A blade snaps scribed solar cells by rocking through 10°, four times per cell, at up to 900 cells an hour. I need the shaft it rocks on. Measure along the axis from the middle.

- Bearings: two bronze bushes with 10.04 mm bore, from 84 to 94 mm either side. Their 1 mm flanges face inward, leaving 166 mm between them.
- Blade: 165.8 mm long with a flat back, 4 mm thick at its three M4 × 10 screws, at −55, 0 and +55 mm. Its back must lie 3 mm from the axis and may not turn on the shaft.
- Lever: 8 mm wide with a 10 mm bore, centred at +112 mm and held by an M4 set screw. A cylinder pushes on it with up to 120 N, 28 mm from the axis.

Silicon dust settles on it, and oil must not reach the cells. 40 a year.

The cylinder gives 120 × 28 = 3,360 N mm. In a 10 mm round that is 17 MPa in torsion. Even three times that, at the flat and screw holes, is 51 MPa, well under the 140 MPa or so at which 303 stainless yields in shear. The lever's overhang of 18 mm adds only 22 MPa in bending. The steel also needs no coating or oil against rust.

The shaft is turned to length and ground to 9.98 mm, because it rocks in the bushes with 0.06 mm of play and a turned surface would wear them. It runs from −94 mm, flush with one bush, to +117 mm, just past the lever.

A flat 3 mm from the axis seats the blade and stops it turning. It is 166 mm long, exactly the room between the flanges, so the journals stay fully round. Three M4 threads go through it. A second flat, on the last 10 mm, takes the lever's set screw at the same angle.

CAD program (FreeCAD, mm):

```python
"""Breaker shaft."""

import FreeCAD as App
import Part
from FreeCAD import Vector

FRONT = Vector(0, -1, 0)
CONVEYOR_GAP = 168
SIDE_T = 10
BREAKER_D = 9.98
LEVER_OUT = 18
BLADE_SCREW_Y = (-55, 0, 55)

outer = CONVEYOR_GAP / 2 + SIDE_T
end = outer + LEVER_OUT + 5

shaft = Part.makeCylinder(BREAKER_D / 2, end + outer - 1, Vector(0, 0, 0.5 - outer))
shaft = shaft.multiFuse([
    Part.makeCone(9 / 2, BREAKER_D / 2, 0.5, Vector(0, 0, -outer)),
    Part.makeCone(BREAKER_D / 2, 9 / 2, 0.5, Vector(0, 0, end - 0.5)),
]).removeSplitter()

shaft = shaft.cut(Part.makeBox(10, 2, CONVEYOR_GAP - 2, Vector(-5, 3, 1 - CONVEYOR_GAP / 2)))
shaft = shaft.cut(Part.makeBox(10, 2, 10, Vector(-5, 3, end - 10)))
for z in BLADE_SCREW_Y:
    shaft = shaft.cut(Part.makeCylinder(4 / 2, 8, Vector(0, 3, z), FRONT))

result = shaft.removeSplitter()
Part.show(result)
```
